- Gives a workshop press's bolted foot something to screw into. Each press has two, so 8,000 a year.
- It sits in the open outer side of an upright: a steel channel with 50 mm between its 5 mm flanges. The upright's end is 5 mm above the floor.
- The foot is a 3 mm steel angle that lies against the flange edges. It has two 9 mm holes, 30 mm apart, 22 mm above the floor and centred on the channel.
- Screws: M8 x 16 with 1.6 mm washers, put in from outside after painting. Behind the joint there is little room for a spanner.
- Load: the press's weight, about 350 N, and up to 410 N from the user's hand, shared by two feet. The hand pushes down on a handle, 290 mm from the channel's middle in the direction in which the two holes are spaced.

With little room for a spanner behind the joint, I put the thread in the plate itself. I make it 8 mm thick, so an M8 screw gets one full diameter of thread. The screw's 16 mm less 1.6 mm of washer and 3 mm of foot passes right through and stands out 3.4 mm.

The plate is 49.7 mm wide, which drops between the flanges with 0.3 mm to spare and leaves a short gap to weld. At 32 mm high and centred on the screws, it runs from 6 to 38 mm above the floor, just inside the channel's end. The two tapped holes are 30 mm apart.

The load is a few hundred newtons, but the handle's lever multiplies it at the screws. Even if one foot took it all, each screw would carry 410 x 290 / 30 = 4.0 kN from the lever and 760 / 2 = 380 N directly, about 4.3 kN. On 8 x 8 mm of plate that is 68 N/mm², so plain S235 is enough. It is laser cut with 2 mm corners, drilled and tapped in a jig, then welded in; the threads are masked before powder coating.

The part in CadQuery (millimetres):

```python
"""Foot plate, lying flat: X runs across the channel and Y along it. The origin is midway between the holes, 22 mm above the floor, on the face toward the foot."""

import cadquery as cq

DEPTH = 60
WALL = 5
FIT_UP = 0.3
FOOT_BOLT_D = 8
FOOT_BOLT_Y = 15
FOOT_PLATE_W, FOOT_PLATE_H, FOOT_PLATE_T = DEPTH - 2 * WALL - FIT_UP, 32, 8  # welded across the mouth of each upright
CORNER_R = 2

result = (
    cq.Workplane("XY")
    .box(FOOT_PLATE_W, FOOT_PLATE_H, FOOT_PLATE_T, centered=(True, True, False))
    .edges("|Z")
    .fillet(CORNER_R)
    .faces(">Z")
    .workplane(origin=(0, 0, FOOT_PLATE_T))
    .pushPoints([(-FOOT_BOLT_Y, 0), (FOOT_BOLT_Y, 0)])
    .hole(FOOT_BOLT_D)
)
```
